- Outer half of a toy robot's left arm, which a child lifts by hand. The halves hold a fist between them.
- Datum: shoulder axis and the joint plane; (along the forearm, up), then outward, in mm.
- Inner half: sockets 4.65 across, with floors 5 inside the joint plane at (0, 0) and 1 inside it at (35.9, −13). A 2 mm screw comes from it at the second. Solvent cement also joins the halves.
- A second 2 mm screw, head 3.8 across, runs inward along the shoulder axis, through both halves, into a retainer behind the body's bearing. It keeps the arm in the body and leaves it free to turn.
- Shoulder cap, 18 across, covers that screw; its hollow spigot is 6.4 outside, 4.3 inside and 2.2 long. It is glued in with solvent cement.
- Fist: tongue at (42, −11.6), 6 high, with a neck 4.4 thick and a head 8.4 thick behind it.
- Track pod below: stay above the line from (21, −14.8) to (57, −49).
- Loads: 20 N down at the fist, 53 along; 90 N pull on the fist.
- Yellow.

Both loads reach the arm through the fist, so the joint plane runs through its tongue and each half grips one side. The end wall has a slot 2.3 mm deep for the neck. The tongue's head bears on 1.9 × 6 mm beside it, so half of the 90 N pull gives 3.9 MPa. Bending of the 1.5 mm end wall counts for more: 45 N acts 2.55 mm from the side wall and spreads over about 11 mm there, which gives 28 MPa against some 40 MPa for ABS.

Yellow ABS is injection moulded with the mould opening square to the joint plane. Walls are 1.5 mm. The upper arm is thicker and steps down in three stages, with a narrow hollow. Together with a matching inner half it sees about 8 MPa under 20 N at the fist.

The shoulder is a drum 18.6 mm across and 4 mm high, just larger than the cap. A 6.5 mm recess takes the spigot. Inside it a 4.1 mm pad carries the screw's head, so the cap closes over both.

Two 4.4 mm bosses stand 5 and 1 mm past the joint plane and fit the inner half's sockets, which lines the halves up. The forearm's boss takes the screw that comes from the inner half.

The part in FreeCAD (millimetres):

```python
"""Left arm outer.

x runs along the forearm and y up from the shoulder axis; z = 0 is the joint plane.
The half is drawn with z outward and mirrored at the end: in the result, outward is -z.
"""

import math
import FreeCAD as App
import Part
from FreeCAD import Vector

DRAFT = 0.8
THIN = 1.5  # pods, arms and trim
ROOT = 0.7  # radius of inside corners between walls
GLUE = 0.1  # on the diameter of a glued peg
PILOT = 1.6
CLEAR = 2.3
BOSS = 4.4
SOCKET_DEPTH = 1
SHOULDER_D = 18.6
SHOULDER_OUT = 4
STUB_JOINT = 5
STUB_SCREW_SEAT = 3
ELBOW, ELBOW_D = (18.6, -8.7), 11  # moulded in relief
UPPER_ARM = [(12, 5.6, 4.3), (14.5, 5.2, 4.1), (20, 4.8, 3.8)]  # end, half height and half width of each step
FIST_ROWS = [(22, -14.6, -3.4, 5.4, 1), (25, -17.5, -2.8, 7.3, 1), (42.8, -21, -2.8, 7.3, 1)]  # along, from, to, half width, chamfer
FOREARM_SCREW = (35.9, -13)
FIST_BOSS = (35, -11)
WRIST, WRIST_LEVEL, WRIST_TONGUE = 43, -11.6, (4.4, 8.4, 6)  # neck, head, height
MOCK_SPIGOT = 6.4


def span(x0, x1, y0, y1, z=0, inset=0):
    """The corners of a rectangle at the level z, moved inward by inset."""
    x0, x1, y0, y1 = x0 + inset, x1 - inset, y0 + inset, y1 - inset
    return [Vector(x0, y0, z), Vector(x1, y0, z), Vector(x1, y1, z), Vector(x0, y1, z)]


def lean(height, draft=DRAFT):
    return abs(height) * math.tan(math.radians(draft))


def outline(corners):
    """The wire through corners (radius, z[, fillet]) in the XZ plane."""
    points = [Vector(c[0], 0, c[1]) for c in corners]
    bends = []
    for i, p in enumerate(points):
        if len(corners[i]) < 3:
            bends.append([p])
            continue
        come = (p - points[i - 1]).normalize()
        go = (points[(i + 1) % len(points)] - p).normalize()
        radius = corners[i][2]
        half = come.getAngle(go) / 2
        reach = radius * math.tan(half)
        middle = p + (go - come).normalize() * (radius * (1 / math.cos(half) - 1))
        bends.append([p - come * reach, middle, p + go * reach])
    edges = []
    for i, bend in enumerate(bends):
        edges.append(Part.LineSegment(bends[i - 1][-1], bend[0]).toShape())
        if len(bend) == 3:
            edges.append(Part.Arc(*bend).toShape())
    return Part.Wire(edges)


def polygon(points):
    return Part.Face(Part.makePolygon(points + points[:1]))


def flank(a0, a1, b0, b1):
    """The plane or ruled face between two straight edges."""
    if abs((a1 - a0).cross(b0 - a0).dot(b1 - a0)) < 1e-6:
        return polygon([a0, a1, b1, b0])
    return Part.makeRuledSurface(Part.makeLine(a0, a1), Part.makeLine(b0, b1))


def skin(rings):
    """A solid through rings of matching corners."""
    faces = [polygon(rings[0]), polygon(rings[-1])]
    for low, high in zip(rings, rings[1:]):
        faces += [flank(low[i - 1], low[i], high[i - 1], high[i]) for i in range(len(low))]
    shell = Part.makeShell(faces)
    shell.sewShape()
    return Part.makeSolid(shell)


def prism(x0, x1, y0, y1, z0, z1):
    """A block that narrows from z0 up to z1."""
    inset = lean(z1 - z0)
    # a wedge narrows along y, so it is drawn lying down and then stood up
    wedge = Part.makeWedge(x0, z0, -y1, -y1 + inset, x0 + inset, x1, z1, -y0, -y0 - inset, x1 - inset)
    return wedge.rotated(Vector(0, 0, 0), Vector(1, 0, 0), 90)


def turned(profile, at=(0, 0)):
    """A profile of corners (radius, z[, fillet]) revolved about the upright through at."""
    solid = Part.Face(outline(profile)).revolve(Vector(0, 0, 0), Vector(0, 0, 1), 360)
    return solid.rotated(Vector(0, 0, 0), Vector(0, 0, 1), 37).translated(Vector(at[0], at[1], 0))


def post(at, d, z0, z1, draft=0.6):
    """A round pin of diameter d at z0 that narrows toward z1."""
    return turned([(0, z0), (d / 2, z0), (d / 2 - lean(z1 - z0, draft), z1), (0, z1)], at)


def boss(at, tip, root, d=BOSS):
    """A post of diameter d at its tip."""
    return post(at, d, tip, root, -0.6)


def hole(at, d, z0, z1):
    return post(at, d, z0, z1, 0)


def pilot(at, mouth, end, d=PILOT):
    """A drafted screw hole with its lead-in."""
    narrower = lean(end - mouth, 0.6)
    return turned([(0, mouth), (d / 2 + 0.3, mouth), (d / 2, mouth + 0.3), (d / 2 - narrower, end), (0, end)], at)


def well(at, seat, mouth, d):
    """The counterbore over a screw's head."""
    return boss(at, seat, mouth, d)


def pocket(hollow, floor, radius=ROOT):
    """A hollow whose walls meet its floor in a radius."""
    return hollow.makeFillet(radius, [e for e in hollow.Edges if abs(e.CenterOfMass.z - floor) < 0.001])


def forearm(rows, wall):
    """Half of a forearm through chamfered sections; with a wall, its hollow."""
    rings = []
    for k, (along, low, high, half, corner) in enumerate(rows):
        way = 1 if k < 2 else -1
        foot, knee, top, step = -0.5 * bool(wall), half - corner - 0.4 * wall, half - wall, corner + 0.4 * wall
        ring = [(low + wall, foot), (low + wall + 0.12, knee), (low + step + 0.12, top),
                (high - step - 0.12, top), (high - wall - 0.12, knee), (high - wall, foot)]
        rings.append([Vector(along + way * (wall + lean(z - foot)), y, z) for y, z in ring])
    return skin(rings)


def arm_form(wall=0):
    """Shoulder drum, elbow, forearm and upper arm from the seam upward; with a wall, their hollows."""
    foot, drum = -0.5 * bool(wall), SHOULDER_OUT - wall
    slope = math.degrees(math.atan2(ELBOW[1], ELBOW[0]))
    pieces = [
        turned([(0, foot), (SHOULDER_D / 2 - wall, foot), (SHOULDER_D / 2 - wall - lean(drum), drum, 0.8), (0, drum)]),
        turned([(0, foot), (ELBOW_D / 2 - wall, foot), (ELBOW_D / 2 - wall - 0.1, 4.9 - wall, 0.6), (0, 4.9 - wall)], ELBOW),
        forearm(FIST_ROWS, wall),
    ]
    if wall:
        upper = [pocket(prism(4, 25, -2.6, 2.6, foot, 1.8), 1.8)]
    else:
        upper = []
        for end, high, wide in UPPER_ARM:
            levels = [(0, 0), (wide - 0.9, 0.06), (wide - 0.3, 0.6)]
            upper.append(skin([span(5, end, -high, high, z, inset) for z, inset in levels]))
    return pieces + [piece.rotated(Vector(0, 0, 0), Vector(0, 0, 1), slope) for piece in upper]


def domed_disc(at, d, foot, face):
    return turned([(0, foot), (d / 2, foot), (d / 2 - 0.1, face + 0.4, 0.3), (d * 0.36, face + 0.4), (d * 0.18, face + 1.1, 5), (0, face + 1.1)], at)


def arm_opening():
    """Seat of the fist."""
    half_height = (WRIST_TONGUE[2] + 0.2) / 2
    return prism(WRIST - 3, WRIST + 1, WRIST_LEVEL - half_height, WRIST_LEVEL + half_height, 0, WRIST_TONGUE[0] / 2 + 0.1)


form = arm_form()
arm = form[0].multiFuse(form[1:]).removeSplitter()
arm = arm.multiFuse([
    domed_disc(ELBOW, 8, 4, 4.9),
    turned([(0, 6.5), (4, 6.5), (3.8, 7.8), (0, 7.8)], FIST_BOSS),
]).removeSplitter()
for hollow in arm_form(THIN):
    arm = arm.cut(hollow)
arm = arm.cut(arm_opening()).removeSplitter()

# its two bosses stand in sockets of the inner half
arm = arm.multiFuse([
    boss((0, 0), 0, SHOULDER_OUT - 1, 9),
    boss((0, 0), -STUB_JOINT, 0.5),
    boss(FOREARM_SCREW, 0.1, 6.5),
    boss(FOREARM_SCREW, -SOCKET_DEPTH, 0.5),
]).removeSplitter()
arm = arm.cut(well((0, 0), THIN, 9, MOCK_SPIGOT + GLUE))
arm = arm.fuse(boss((0, 0), STUB_SCREW_SEAT, 1, 4.1)).removeSplitter()
arm = arm.cut(hole((0, 0), CLEAR, -STUB_JOINT, SHOULDER_OUT))
arm = arm.cut(pilot(FOREARM_SCREW, -SOCKET_DEPTH, 5.8)).removeSplitter()

result = arm.mirror(Vector(0, 0, 0), Vector(0, 0, 1))
Part.show(result)
```
